Under a roller conveyor, a chain drive needs a cover on its open side. The origin is the motor shaft's axis on the mounting plate; x is up, y level, z away from the plate.

The sprocket and chain reach 37 mm from the axis. Two chain strands rise from it and spread, until at x = 180 their outer edges are at y = ±76. There they run up to the rollers, whose undersides lie at x = 189 and whose chains hang to x = 183, so the top must stay open. The shaft ends at z = 61.

Two studs, 20 mm thick and 80 mm long, stand on the plate at x = 80 and 135, y = 0, with M8 threads in their ends. Drip troughs on both sides leave a gap 171 mm wide near the top.

Fingers must not reach the chain from the side or from below. It comes off for service. 40 a year.

The cover is a shallow tray of 1.9 mm DC01, laser-cut and folded on three edges, with the fourth side open to the rollers.

Its face runs from x = -55 to 255 and is 168 mm wide. That passes between the troughs with 1.5 mm on each side. Inside, about 8 mm remains beside the strands at x = 170, where the side edges end, and 16 mm under the sprocket.

If the face ended at x = 180, a finger from below could pass over it, through 9 mm under the rollers and 35 mm between them, and the nearest chain is only 30 mm behind. So it rises to x = 255, 4 mm under the sheet that roofs the chains. Two slots, 68 mm wide with round bottoms and open at the top, keep it 4 mm clear of the rollers and let it drop away for service. The troughs' inner edges leave the same way in, and their designer is asked to raise them between their rollers from 14 mm to 85 mm, also to x = 255. Beside the rollers' upper halves the slots still leave about 19 mm, so a jointed test finger must be tried there from below. If it reaches a chain, the roofing sheet's designer must add lips that hang into the slots. Side edges up to x = 180 would end 3 mm below the rollers' chains, but only while these are taut: worn by 0.5%, a 381 mm loop is 1.9 mm longer and sags √(3 × 95 × 1.9 / 8) = 8 mm between rollers 95 mm apart, so it would rub on them. Both side edges therefore end at x = 170, level with the troughs' floors, which leaves 13 mm, and 5 mm under the sag. Only their first 24 mm behind the face, which stop 8 mm short of the chains, rise with it to x = 255; otherwise a finger gets in at the corners, between roller and trough. From x = 205 up these strips stand free of the face, as the slots would cut into the fold there.

The folded edges are 80 mm high. With the face resting on the 80 mm studs, they end about 2 mm from the mounting plate, too narrow for a finger and free of rattle. The shaft's end keeps 19 mm.

Two 9 mm holes on the centre line take the M8 screws. The studs stand between the strands, so nothing has to be threaded out when the tray comes off. Small gaps at the corners let the edges fold without tearing.

The model, in CadQuery:

```python
"""Roller drive guard. Open toward the rollers, with its origin over the motor's shaft.

Here z = 0 is the outside of the face, 82 mm from the mounting plate, and z runs toward the plate.
"""

import cadquery as cq

T2 = 1.9
T3 = 2.66
T6 = 6.35
BEND_R = {T2: 2, T3: 3, T6: 8}
CLEAR = {4: 4.5, 5: 5.5, 6: 7, 8: 9, 12: 13.5, 14: 15.5, 16: 18, 20: 22}
DRIVE_GUARD, DRIVE_GUARD_STUDS = (-55, 255, 168), (80, 135)  # below and above the motor's shaft, width
INCLINE_STUD = 80
ROLLER_PITCH, ROLLER_X, SLOT_W = 95.25, 219.5, 68  # the two rollers over the motor, 60 thick, and the slots round them
SIDE_TOP, STRIP_W, STRIP_X = 170, 24, 205  # the side edges end under the chains; a strip behind the face goes on up, free of it from 205


def block(x0, x1, y0, y1, z0, z1):
    return cq.Workplane("XY", origin=(x0, y0, z0)).box(x1 - x0, y1 - y0, z1 - z0, centered=False)


below, above, width = DRIVE_GUARD
fold = BEND_R[T2] + T2 + 1
inner_r, outer_r = BEND_R[T2], BEND_R[T2] + T2

# Face with its two side edges folded up
sides = (
    block(below + fold, above, -width / 2, width / 2, 0, INCLINE_STUD)
    .edges("|X and <Z")
    .fillet(outer_r)
    .cut(
        block(below + fold, above, T2 - width / 2, width / 2 - T2, T2, INCLINE_STUD)
        .edges("|X and <Z")
        .fillet(inner_r)
    )
)

# Lower edge folded up, with relieved corners
end_y = width / 2 - fold
end = (
    block(below, below + 2 * fold, -end_y, end_y, 0, INCLINE_STUD)
    .edges("|Y and <X and <Z")
    .fillet(outer_r)
    .cut(
        block(below + T2, below + 2 * fold, -end_y, end_y, T2, INCLINE_STUD)
        .edges("|Y and <X and <Z")
        .fillet(inner_r)
    )
)

studs = (
    cq.Workplane("XY")
    .pushPoints([(x, 0) for x in DRIVE_GUARD_STUDS])
    .circle(CLEAR[8] / 2)
    .extrude(T2)
)

roller = ROLLER_PITCH / 2
slot = (
    cq.Workplane("XY")
    .center(ROLLER_X, roller)
    .circle(SLOT_W / 2)
    .extrude(fold)
    .union(block(ROLLER_X, above, roller - SLOT_W / 2, width / 2, 0, fold))  # open at the top
    .union(block(STRIP_X, above, roller, width / 2, 0, fold))  # no fold beside the slot
)

guard = (
    sides.union(end)
    .cut(studs)
    .cut(block(SIDE_TOP, above, -width / 2, width / 2, STRIP_W, INCLINE_STUD))
    .cut(slot)
    .cut(slot.mirror("XZ"))
)

result = guard
```
